The hand lever of a band tool, 2,000 a year. Datum: tool origin, x forward, y up, z from the middle; the lever is shown 18° short of closed.

It turns on a 4.763 mm dowel at (23,11) and drives a 3.969 mm cross pin at (16.4,9.1), which can take 3.7 kN. Fixed plates stand at z ±6.6. Between them other moving parts fill z ±4.1 down to about y −9.

The hand holds a soft sleeve, about 90 mm long, on an axis from (13.9,−33.8) at −109.5°. It gives up to 250 N, 44 mm along. Closed, the grip's face is 6.7 mm from that axis. The back of a finger must also be able to push the lever forward, until after 33° it stops on the head's underside at y 12.8.

When the lever has closed 4°, a prop's corner at (24.2,−9.2) must block it. Expect oily hands.

A fork, a handle and a finger spur in one strong piece suggest an investment casting. The alloy is 42CrMo4, delivered at 30 HRC. A slide forms the fork, both lugs are reamed in line, and the outside is painted.

Each lug runs from z 4.3 to 6.1, which clears the inner parts by 0.2 mm and the plates by 0.5 mm. The cross pin loads it with 1.85 kN on 3.97 x 1.8 mm, about 260 MPa.

The handle's core is 6.2 x 12.2 mm at its root. There 250 N x 44 mm = 11 Nm bends it to about 140 MPa. It is 85 mm long, tapers by 0.5° a side so that the sleeve slides on, and has two barbs 0.5 mm high to keep it there.

The spur stands in front of the handle, joined to it by a 3 mm web instead of solid metal. The upper front edge is cut flat to land on the head. Inside the fork, a 2.6 mm step catches the prop.

The part in CadQuery (millimetres):

```python
"""Squeeze lever."""

from math import cos, radians, sin, tan
import cadquery as cq


def turned(point, angle, origin=(0, 0)):
    """A corner (x, y) or (x, y, radius), turned by angle and measured from origin."""
    c, s = cos(radians(angle)), sin(radians(angle))
    return (origin[0] + point[0] * c - point[1] * s, origin[1] + point[0] * s + point[1] * c, *point[2:])


def swung(point, angle, pivot):
    """A corner, turned by angle about pivot."""
    return turned((point[0] - pivot[0], point[1] - pivot[1], *point[2:]), angle, pivot)


RUN_M = 4
RUN_L = 4.8
LEVER_PIVOT = (23, 11)
DRIVE_PIN = (16.4, 9.1)
PULL_PIVOT = (11, 2)
OPEN = 33
PUMP = 4
PULL = 11.3
HEAD_BOTTOM = 12.8
PROP, PROP_FACE, PROP_OVERLAP = (26.1, -6.4), 65, 2.6  # the prop's corner before it swings down by PULL, and its face square to the line from PULL_PIVOT
LEVER_HALF, FORK_HALF, WEB_HALF = 6.1, 4.3, 1.5
SHANK_AT, SHANK_ANGLE, SHANK_W, SHANK_LENGTH, SHANK_TAPER = (13.9, -33.8), -109.5, 6.2, 85, 0.5
SHANK_BACK, SHANK_FRONT = (turned((0, side * SHANK_W / 2), SHANK_ANGLE, SHANK_AT) for side in (-1, 1))
STOP_EDGE = [swung((x, HEAD_BOTTOM, 1.5), -OPEN, LEVER_PIVOT) for x in (40, 28)]
LEVER = [SHANK_FRONT, turned((-35, SHANK_W / 2, 3), SHANK_ANGLE, SHANK_AT), (37.1, -37.9, 0.8), (42.1, -36.5, 0.8), (35, -11.7, 22), *STOP_EDGE,
         (27.5, 16.2, 4.5), (17.5, 16.2, 5), (11, 8.6, 3.8), (18.6, 1.6, 3), (11.8, -12.8, 2),
         turned((-12.5, -SHANK_W / 2, 4), SHANK_ANGLE, SHANK_AT), SHANK_BACK]
WEB = [(17.3, -33), (19.2, -32.5), (28, -26, 11), (36.5, -32.8), (32, -9.2), (25, -9.2)]
STEP_FOOT = swung(PROP, -PULL, PULL_PIVOT)
STEP = [turned((-2, 0, 1.5), -PULL, STEP_FOOT), (*STEP_FOOT, 0.4), turned((PROP_OVERLAP, 0, 0.5), PROP_FACE - PULL, STEP_FOOT)]
FORK = [(5, -19.5), (20, -12.4, 5), *(swung(corner, PUMP, LEVER_PIVOT) for corner in STEP), (30.5, -7.3, 8), (45, -15.5), (45, 25), (5, 25)]
BARBS = (62, 74)
BARB_HEIGHT = 0.5
BARB_LENGTH = 4


def outline(corners):
    """A sketch through corners (x, y), or (x, y, radius) where they are rounded."""
    points = [cq.Vector(corner[0], corner[1], 0) for corner in corners]
    sketch = cq.Sketch().face(cq.Wire.makePolygon(points, close=True))
    for x, y, *radius in corners:
        if radius:
            sketch = sketch.vertices(cq.selectors.NearestToPointSelector((x, y, 0))).fillet(radius[0]).reset()
    return sketch


def slab(corners, half):
    """The outline to each side of the middle plane."""
    return cq.Workplane("XY", origin=(0, 0, -half)).placeSketch(outline(corners)).extrude(2 * half)


def holes(points, diameter):
    """Cutters for holes right through, along z."""
    return cq.Workplane("XY", origin=(0, 0, -20)).pushPoints(points).circle(diameter / 2).extrude(40)


def along_shank(x):
    """A workplane across the shank, whose z runs along it."""
    return cq.Workplane(cq.Plane(
        origin=turned((x, 0, 0), SHANK_ANGLE, SHANK_AT),
        xDir=turned((0, 1, 0), SHANK_ANGLE),
        normal=turned((1, 0, 0), SHANK_ANGLE),
    ))


def rounded(width, height, radius):
    """A rectangle with rounded corners."""
    return cq.Sketch().rect(width, height).vertices().fillet(radius).reset()


def shank():
    """The lever's tapered end."""
    return along_shank(0).placeSketch(rounded(SHANK_W, 2 * LEVER_HALF, 1.5)).extrude(SHANK_LENGTH, taper=SHANK_TAPER)


def barb(x):
    """A ring on the shank that keeps the sleeve on."""
    proud = BARB_HEIGHT - x * tan(radians(SHANK_TAPER))
    profile = rounded(SHANK_W + 2 * proud, 2 * (LEVER_HALF + proud), 1.5 + proud)
    return along_shank(x).placeSketch(profile).extrude(BARB_LENGTH, taper=10)


def lever_casting():
    lever = (
        slab(LEVER, LEVER_HALF)
        .edges("<Z or >Z").fillet(0.6)
        .union(slab(WEB, WEB_HALF))
        .union(shank())
        .union(along_shank(-1).rect(SHANK_W - 1, 2 * LEVER_HALF - 1).extrude(1))
    )
    for x in BARBS:
        lever = lever.union(barb(x))
    return lever.cut(slab(FORK, FORK_HALF))


result = lever_casting().cut(holes([LEVER_PIVOT], RUN_L)).cut(holes([DRIVE_PIN], RUN_M))
```
